A robot's first arm link turns ±170° against a fixed shoulder shell. The gap between them is open, and so are eight countersunk screws round the link's end. We want one piece that hides both and can be pulled back by hand when the link comes off.

Measure from the shoulder on the link, which is 86 mm across. Its seat is 82 mm in diameter and runs from there for 16 mm; the screws sit at 6.5 mm, their heads just below the surface. The fixed shell's mouth starts at 18 mm and is 89 mm wide inside. The piece turns with the link and must not rub on the shell. People may touch it. Two per robot, 120 a year, indoors.

A band that is rolled back by hand and needs no fastener has to be elastic, so it is moulded in EPDM. The mould is a plain core with two outer plates that part at the bead's crest, and nothing is undercut.

The bore is 80.2 mm for an 82 mm seat. That stretch of 2.2 % is the only thing that holds the band.

It is 19 mm wide: 16 on the seat and 3 beyond it, so its end enters the shell's mouth by 1 mm and closes the view into the joint. The outside tapers from 86 mm to 85 mm at that end. Stretched on, it still leaves about 1 mm all round in the mouth.

A round bead, 9 mm wide and 1.5 mm high, lies against the link's shoulder. It gives the fingers something to pull, and it stays well short of the shell.

The model, in FreeCAD:

```python
"""Seam band 20. Stretched onto its seat, over the heads of the radial screws, with a round bead against the link's shoulder. Its bore is drawn as moulded.
The end in the shell's mouth lies at z = 0, and the link's shoulder at z = 19."""

import FreeCAD as App
import Part
from FreeCAD import Vector

SOCKET_WALL = 4
BAND_W = 19
BAND_T = 2
BAND_STRETCH = 0.022

d = 70  # stator, rigid ring and output bearing
housing_d = d + 4
socket_r = housing_d / 2 + SOCKET_WALL
band_bore_r = socket_r * (1 - BAND_STRETCH)
BAND_BEAD = (9, 1.5)  # width and height of the bead on each seam band

r, (wide, high) = socket_r + BAND_T, BAND_BEAD
outline = Part.makePolygon([
    Vector(r, 0, BAND_W),
    Vector(band_bore_r, 0, BAND_W),
    Vector(band_bore_r, 0, 0),
    Vector(r - 0.5, 0, 0),
    Vector(r, 0, BAND_W - wide),
])
bead = Part.Arc(
    Vector(r, 0, BAND_W - wide),
    Vector(r + high, 0, BAND_W - wide / 2),
    Vector(r, 0, BAND_W),
).toShape()
profile = Part.Face(Part.Wire(outline.Edges + [bead]))
band = profile.revolve(Vector(0, 0, 0), Vector(0, 0, 1), 360)

result = band
Part.show(result)
```
